Detergent rises through this line from the floor of a 2 litre bottle to a foam lance. At the top it goes over a barb of 5.1 mm with a 6.1 mm ridge, up to a hexagon; at the bottom it takes a spigot of the same two diameters, down to a plate. Hexagon and plate are 283.8 mm apart. The user pulls the lower end off by hand to change the dose and wants to see the detergent moving. Suction reaches 0.8 bar, the detergent is alkaline, and up to 24 l/h flows. We fit 20,000 a year.

The line must stretch over a ridge by hand and yet not collapse under suction. Clear TPE hose does both, and it is simply cut to length from stock.

A bore of 5 mm grips the 5.1 mm stems and stretches by 22 % over the ridges, so no clips are needed. At 24 l/h the detergent moves at only 0.34 m/s.

The wall is 1.5 mm, for 8 mm outside. With a stiffness of about 10 MPa, a long tube buckles at 2 x 10/0.75 x (1.5/6.5)³ = 0.33 MPa, or 3.3 bar, four times the suction. A 1 mm wall would buckle at about 1.2 bar, too close once the hose is warm and soft.

The length is 283 mm, just under the distance between the two stops, so the hose hangs straight and does not push the plate against the bottle's floor.

The part in CadQuery (millimetres):

```python
"""Suction tube."""

import math
import cadquery as cq

AXIS_HEIGHT = 322
PLUG_Z = -24.5
SEAT_DEPTH = 6.5
BARB_HEX_L = 3
GASKET_T = 2
GASKET_SQUEEZE = 0.3
HOSE_D = 8
HOSE_BORE = 5
PLATE_T = 2.5
BARB_SHANK_L = SEAT_DEPTH + GASKET_T - GASKET_SQUEEZE
BARB_HOSE_Z = BARB_SHANK_L + BARB_HEX_L
HOSE_L = math.floor(AXIS_HEIGHT + PLUG_Z - BARB_HOSE_Z - PLATE_T)

hose = (
    cq.Workplane("XY")
    .circle(HOSE_D / 2)
    .circle(HOSE_BORE / 2)
    .extrude(HOSE_L)
)

result = hose
```
